A subsea camera with a painted aluminium barrel, 56 mm across and 63 mm long behind its front flange, lies in a half-round seat on a robot's wrist, and needs a removable upper half that grips it without marking the paint. Taking the barrel's axis as datum, the seat's upper face is 1 mm below it and has two M6 threads 76 mm apart, one on each side. The camera weighs about 0.5 kg and is turned in every direction, in sea water down to 3,000 m; two caps are needed a year.

The load is only about 5 N, so what matters is an even grip on a painted barrel. Acetal is softer than the paint's aluminium base, doesn't corrode, and mills easily from plate.

The cap is a block 96 mm wide, 50 mm long and 35 mm high with a 56 mm half-round hollow, which leaves 8 mm over the barrel. At 50 mm long it fits behind the camera's flange and still guides the barrel over most of its length.

Its lower face stops 1 mm above the axis. That leaves 2 mm between the halves, so the screws always close on the camera and never on the seat. The two M6 heads are sunk in 11 mm counterbores, 6.5 mm deep, where cables can't catch on them.

The model, in FreeCAD:

```python
"""Camera cap."""

import FreeCAD as App
import Part
from FreeCAD import Vector

CLEAR = {3: 3.4, 4: 4.5, 5: 5.5, 6: 6.6, 8: 9, 10: 11, 12: 13.5}  # ISO 273, medium
CAP_HEAD = {3: (5.5, 2.5), 4: (7, 3), 5: (8.5, 4), 6: (10, 5), 8: (13, 6), 10: (16, 8), 12: (18, 10)}  # ISO 4762: head, key
CAMERA_D = 56
CLAMP_L = 50
CLAMP_H = 36
CLAMP_SCREWS = 76
NORTH = Vector(0, 1, 0)
BOTH = (-1, 1)


def drill(shape, spots, out, d, depth):
    """Holes into a face that looks along out."""
    return shape.cut([Part.makeCylinder(d / 2, depth, spot, -out) for spot in spots])


def counterbore(shape, spots, out, m, through):
    shape = drill(shape, spots, out, CLEAR[m], through)
    return drill(shape, spots, out, CAP_HEAD[m][0] + 1, m + 0.5)


def camera_clamp(width):
    """One half of the clamp; z is the camera's axis."""
    half = Part.makeBox(width, CLAMP_H - 1, CLAMP_L, Vector(-width / 2, 1, -CLAMP_L / 2))
    return half.cut(Part.makeCylinder(CAMERA_D / 2, CLAMP_L, Vector(0, 0, -CLAMP_L / 2)))


cap = camera_clamp(CLAMP_SCREWS + 20)
cap = counterbore(cap, [Vector(i * CLAMP_SCREWS / 2, CLAMP_H, 0) for i in BOTH], NORTH, 6, CLAMP_H)

result = cap
Part.show(result)
```
